With the nest upright, something must lie on the wafer cassette's top and steady it with about 4 N, with no spring to set. It hinges between two arms and also serves as a hand grip.

Datum: pivot axis and middle plane, nest upright, distances towards the door.

- Pivots: bushes of 4.1 mm bore in the arms, flange faces 100.5 mm out.
- Limits: slots in the arms' inner faces, 101.5 mm out, centred at 33 mm, from 5 mm below the axis to 2 mm above.
- Dowels, pressed into the part: 4 mm m6, 16 mm long for the pivots and 24 mm for the limits, each with a vent flat that lets the air out of its blind hole.
- Hood: the part swings in its notch, 91.5 mm out each side from 52 mm, closed at 74 mm.
- Cassette: slides in towards the door with its top 10 mm below the axis, and is then lifted to 9 mm below. Contact belongs near 47 mm.

A hand may put 100 N on it. Vacuum, alcohol wiping, no paint or ordinary grease. 150 a year.

Weight does the work here, so the volume matters. A thick bar with two ears, milled from 6061-T6, comes to about 0.45 kg, or 4.4 N. The same shape in steel would press nearly three times as hard.

A flat land under the bar rests 11.5 mm below the axis. A seated cassette lifts it 2.5 mm, so the weight always bears. The travel is about 4.2 mm there, set by 4 mm dowels in the arms' slots.

The cassette slides in below the ears, so their undersides slope up by 10° to 4.5 mm below the axis at the tips. That is 5.5 mm above the incoming cassette. The leading edges are rounded to 2 mm.

The ears are 200.6 mm across, with 0.2 mm of play at each bush. Towards the door the body narrows to 180 mm, 1.5 mm clear of the hood at each side, and ends 2 mm before the notch does. Nickel plating takes the rubbing of hands and cassettes.

The model, in CadQuery:

```python
"""Hold down."""

from math import radians, tan
import cadquery as cq

SIDES = (-1, 1)
EDGE = 0.5
DOWEL_FIT = 0.02  # holes for pressed m6 dowels are reamed this much under size
ARM_X = 105.5
ARM_W = 8
ARM_T = 5
PIN_D = 4
PIN_REACH = 33
PIN_Z = PIN_D / 2 - ARM_T
BUSH_FLANGE = (9, 1)
EAR_X = ARM_X - ARM_W / 2 - BUSH_FLANGE[1] - 0.2
EAR_Y, EAR_EDGE, WAIST_X, PIN_DEPTH = -5, 2, 90, 7.5
NOTCH_X, NOTCH_Y, HOLD_BACK, HOLD_LAND, HOLD_RIDGE = 63, 44, 72, -11.5, (0, 47, 15.5)  # a seated cassette lifts the land by 2.5
HOLD_FRONT = [(NOTCH_X, NOTCH_Y, 8), (NOTCH_X, EAR_Y, 4), (EAR_X + 1, EAR_Y), (EAR_X + 1, HOLD_BACK + 1)]
HOLD_SIDE = [(EAR_X, EAR_Y - EDGE, 2), (EAR_X, 21, 2), (WAIST_X, 24, 5.5), (WAIST_X, HOLD_BACK, 4)]
HOLD_FACETS = [cq.Plane(at, normal=(tan(radians(a)), tan(radians(b)), up)) for at, a, b, up in [
    (HOLD_RIDGE, 0, 10, 1), ((0, HOLD_BACK, -5), 0, 16, -1), ((EAR_X, EAR_Y, -5), 5, -2, -1), ((-EAR_X, EAR_Y, -5), -5, -2, -1),
    (HOLD_RIDGE, 0, -12, 1), ((0, EAR_Y, -4.5), 0, -10, -1)]]


def outline(corners):
    """A polygon, rounded at the corners that have a radius."""
    points = [c[:2] for c in corners]
    shape = cq.Sketch().polygon(points + points[:1])
    for u, v, radius in (c for c in corners if len(c) == 3):
        shape = shape.reset().vertices(cq.selectors.NearestToPointSelector((u, v, 0))).fillet(radius)
    return shape.reset()


def both(half):
    return half + [(-u, *rest) for u, *rest in reversed(half)]


weight = cq.Workplane("XY", origin=(0, 0, HOLD_LAND)).placeSketch(outline(both(HOLD_FRONT))).extrude(30)
for facet in HOLD_FACETS:  # the underside leads the cassette in, and the land under the bar bears on its top
    weight = weight.cut(cq.Workplane(facet).rect(500, 500).extrude(100))

weight = (
    weight.faces()
    .filter(lambda face: abs(face.normalAt().z) < 0.01)
    .edges("not |Z")
    .filter(lambda e: e.Center().y < NOTCH_Y + 0.1 and abs(e.Center().x) < EAR_X)
    .fillet(EAR_EDGE)
)
weight = weight.intersect(cq.Workplane("XY").placeSketch(outline(both(HOLD_SIDE))).extrude(20, both=True))

for s in SIDES:
    for mouth in [(s * EAR_X, 0, 0), (s * WAIST_X, PIN_REACH, PIN_Z)]:
        pin = cq.Workplane("YZ", origin=mouth).circle((PIN_D - DOWEL_FIT) / 2).extrude(-s * (PIN_DEPTH + 1))
        weight = weight.cut(pin)

result = weight
```
